Front wall of a bench instrument's case, carrying the air controls. Heights are from the floor of the lower groove, x from the case's middle.

- It stands in two grooves: the lower takes up to 2.2 mm of thickness; the upper is 2.2 mm wide, with its floor at 129.7 mm and its mouth at 127.7 mm.
- The side walls are 426 mm apart.
- A cross rail lies behind it above 115.7 mm.
- Pressure gauge: 40 mm case, 45 mm bezel, and a 43.6 mm clamping ring behind. Regulator: 12 mm threaded neck. Both belong at the left, gauge on top.
- A 74 × 25 mm name plate is bonded on at x = 172, height 15.2 mm.
- The panel needs an earth connection on its inside, unseen from the front.
- Hand loads only; 100 needed yearly.

The grooves hold the panel on two edges, so it needs no screws and no bends: a flat 2 mm sheet of 5052, cut by laser and anodised. At 425.6 × 129.4 mm it has 0.2 mm of play at each side and 0.3 mm under the upper groove's floor.

The gauge hole is 40.4 mm, centred at x = -186 and 93.7 mm up. The clamping ring's top then comes to 93.7 + 21.8 = 115.5 mm, just under the cross rail. The regulator's 12.3 mm hole lies 50 mm lower, at x = -185, which leaves room for fingers between knob and bezel.

Anodising insulates, so the earth lead needs bare metal as well as a metal stud pressed into the sheet. Its 4 mm hole is at x = 172, 19.2 mm up, where the name plate covers the flush head. The hole and a 10 mm spot round it on the inside are masked before anodising; the stud is pressed in afterwards, and a serrated washer goes between the bare spot and the lead's terminal.

The model, in FreeCAD:

```python
"""Front panel."""

import FreeCAD as App
import Part
from FreeCAD import Vector

CASE_W = 432
FOOT_H = 10
FLOOR_T = 3
WALL_H = 129.5
SIDE_T = 3
PANEL_T = 2
FLOOR_Z = FOOT_H + FLOOR_T
UNDER_Z = FLOOR_Z + WALL_H
INSIDE_W = CASE_W - 2 * SIDE_T
GROOVE_DEPTH = 2
GAUGE_AT = (-186, 108.5)
GAUGE_D = 40
REGULATOR_AT = (-185, 58.5)
REGULATOR_NECK = 12
EARTH_AT = {"floor": (85, 135), "rear panel": (135, 45), "front panel": (172, 34), "deck rear": (170, 110), "deck front": (190, 95)}  # bare spots for the earth leads


def hole(at, d):
    x, z = at
    return Part.makeCylinder(d / 2, PANEL_T, Vector(x, 0, z), Vector(0, 1, 0))


GROOVE_FLOOR = 1.8


def panel_blank():
    """x is from the case's middle, and z from the bench, 14.8 mm below the lower groove's floor; y is 0 on the face toward the front."""
    width = INSIDE_W - 0.4
    bottom = FLOOR_Z + GROOVE_FLOOR
    top = UNDER_Z + GROOVE_DEPTH - 0.3
    return Part.makeBox(width, PANEL_T, top - bottom, Vector(-width / 2, 0, bottom))


panel = panel_blank()
panel = panel.cut(hole(GAUGE_AT, GAUGE_D + 0.4))
panel = panel.cut(hole(REGULATOR_AT, REGULATOR_NECK + 0.3))
panel = panel.cut(hole(EARTH_AT["front panel"], 4))  # a flush stud behind the name plate

result = panel
Part.show(result)
```
